- Job: one of two cross members that tie a laser cutter's gantry to the cabinet floor.
- Datum: its right end. Its top face lies 20 mm above the floor.
- Two upright side members, each 20 wide, cross on top at 0 to 20 and 409 to 429 mm.
- Angle connectors hold them with M5 screws into the top face, on its centreline, at 32, 397 and 441 mm. These must shift a little for squaring.
- From below: four M5 floor bolts, placed to suit each cabinet.
- On the rear member, a cable bracket takes one M5 in the rear face, 10 above the floor, at 424 mm.
- Room: 550 mm from the datum.
- Load: about 55 N down, shared by two, and 5 N sideways.
- 100 a year, indoors.

Almost every screw here has to move along the piece: the angles for squaring, the floor bolts to suit the cabinet. A bar with drilled holes would fix them. A 20 x 20 slotted profile in 6063-T6 aluminium has a slot in every face, so top, floor and rear fixings all find a nut, and its height is the 20 mm asked for.

The slot is 6.2 wide between lips 1.6 thick and 12 wide under them, and takes M5 hammer nuts. The rear slot's centre lies 10 above the floor, where the cable bracket needs it.

The length is 514, within the 550 available. The 85 mm beyond the left side member take the outer angle connector and leave free slot for floor bolts.

The loads are small for this section, which lies on the floor along its whole length. The only work is one saw cut at each end; there is nothing to drill.

CAD program (CadQuery, mm):

```python
"""Base profile, along z from its left end; the brief's datum, the right end, is z = 514. From the section's centre, x points to the rear and y up."""

import cadquery as cq

CELL = 20
PROFILE_CORNER = 1.5
PROFILE_BORE = 4.2
PROFILE_FILLET = 0.4
SLOT_W, SLOT_LIP, SLOT_ROOM, SLOT_DEPTH = 6.2, 1.6, 12, 6.1
SLOT_FLOOR, SLOT_SIDE = 5.8, 3
BASE_L = 514


def inset(edge):
    """An edge's distance from the nearer of the section's two centre planes."""
    return min(abs(edge.Center().x), abs(edge.Center().y))


length = BASE_L

slot = [(SLOT_W / 2, 0), (SLOT_W / 2, -SLOT_LIP), (SLOT_ROOM / 2, -SLOT_LIP), (SLOT_ROOM / 2, -SLOT_SIDE), (SLOT_FLOOR / 2, -SLOT_DEPTH)]
slot += [(-a, d) for a, d in slot[::-1]]
groove = cq.Workplane("XY", origin=(0, CELL / 2, 0)).polyline(slot).close().extrude(length)

bar = cq.Workplane("XY").rect(CELL, CELL).extrude(length)
for angle in (0, 90, 180, 270):
    bar = bar.cut(groove.rotate((0, 0, 0), (0, 0, 1), angle))

bar = bar.edges("|Z").filter(lambda e: inset(e) < CELL / 2 - SLOT_SIDE).fillet(PROFILE_FILLET)
bar = bar.edges("|Z").filter(lambda e: inset(e) > CELL / 2 - SLOT_SIDE).fillet(PROFILE_CORNER)

result = bar.cut(cq.Workplane("XY").circle(PROFILE_BORE / 2).extrude(length))
```
